- A 2.5 kg battery slides into a robot's bay under a metal shelf. When the robot hits a sill the battery can hop; this part limits the hop, so that the sprung contacts above its terminals aren't crushed.
- Heights: the case's top is 7.8 mm below the shelf's underside. Cases vary by 1 mm either way.
- Datum: the battery's inner end and its midline.
- Live terminals: 6.3 mm wide, 22 mm either side of the midline. They travel the full length of the bay as the battery goes in.
- Shelf: flat from 6 to 46 mm from the inner end. Windows for the contacts begin 12 mm either side of the midline.
- Outer end: the case is 151 mm long. An angle on the bay's door reaches over its outer end, 1.4 mm above it, and holds that end down.
- Load: 50 N upward.
- 180 a year, indoors.

What matters is the gap. A 6 mm block under the shelf leaves 1.8 mm above a normal case and still 0.8 mm above one that is 1 mm taller, so every battery slides in and none can hop far.

It sits close to live terminals, so it is ABS rather than metal. Between the two windows there are 24 mm of shelf; the keeper is 20 mm wide and leaves 2 mm on each side. The terminals pass almost 9 mm from its edges. Its 34 mm length fits the flat stretch of shelf.

The battery only pushes it up against the shelf, so a bond there is pressed and not peeled, and the part needs no holes. The 50 N spread over about 660 mm² is less than 0.1 MPa. It is routed from 6 mm sheet, with 5 mm corner radii; a laser would melt and char ABS this thick, and the fumes are poisonous.

The model, in FreeCAD:

```python
"""Battery keeper. The origin is the middle of the face that is bonded to the shelf, on the battery's midline and 27.5 from its inner end; z points down in the robot."""

import FreeCAD as App
import Part
from FreeCAD import Vector

KEEPER = (20, 34, 6)


def mat(wide, deep, thick):
    pad = Part.makeBox(wide, deep, thick, Vector(-wide / 2, -deep / 2, 0))
    corners = [e for e in pad.Edges if e.BoundBox.ZLength > thick / 2]
    return pad.makeFillet(5, corners)


result = mat(*KEEPER)
Part.show(result)
```
